- Passes torque between a motor and a propeller shaft that are never quite in line.
- Each shaft carries a 12 mm hub whose face has one straight dog across its full width, 3 mm wide and 3.5 high. The two dogs stand at right angles.
- The hub faces are 10 mm apart.
- Torque 0.055 N m running, 0.25 N m at a stall, either way; 6,000 rpm.
- It should soften the shock when weed stops the propeller.
- Closed, greasy hull, up to about 75 °C near the motor.
- Laid against the shaft's hub by hand, before the motor is slid up to it; 4,000 a year.

Crossed dogs call for a disc with crossed slots: each dog can slide along its slot, which takes up the offset between the shafts. I mould it in TPU, tough enough to drive and soft enough to cushion.

The disc is 12 mm across, like the hubs, and 9.6 mm long, so 0.4 mm of end play keeps it from pushing on the shafts. The slots are 3 mm wide and 3.5 deep, which leaves a 2.6 mm web between them. At a stall the dogs press with about 31 N on each side, over some 14 mm², or a little over 2 MPa, which TPU bears. The slots widen slightly towards their mouths and the outside tapers from the middle to both ends, so the part releases from a two-part mould. A 4 mm bore runs through it.

The part in CadQuery (millimetres):

```python
"""Coupling disc. A cushion with two crossed slots, about its middle."""

import math
import cadquery as cq

RIB_DRAFT = 0.6
SHAFT_D = 4
COUPLING_D = 12
DOG_WIDTH = 3
DOG_HEIGHT = 3.5
DISC_LENGTH = 9.6

r, half = COUPLING_D / 2, DISC_LENGTH / 2

disc = (
    cq.Workplane("XZ")
    .polyline([
        (SHAFT_D / 2 + 0.1, -half),
        (r - 0.1, -half),
        (r, 0),
        (r - 0.1, half),
        (SHAFT_D / 2 + 0.1, half),
        (SHAFT_D / 2, 0),
    ])
    .close()
    .revolve(360, (0, 0, 0), (0, 1, 0))
)

# A drafted slot that has its named size at its floor and widens toward the open end.
depth = DOG_HEIGHT + 1
grow = depth * math.tan(math.radians(RIB_DRAFT))
slot = (
    cq.Workplane("XY", origin=(0, 0, -half - 1))
    .rect(2 * (r + 1 + grow), DOG_WIDTH + 2 * grow)
    .workplane(offset=depth)
    .rect(2 * (r + 1), DOG_WIDTH)
    .loft(ruled=True)
)

# The half turn about the diagonal puts the second slot on top, across the first.
result = disc.cut(slot).cut(slot.rotate((0, 0, 0), (1, 1, 0), 180))
```
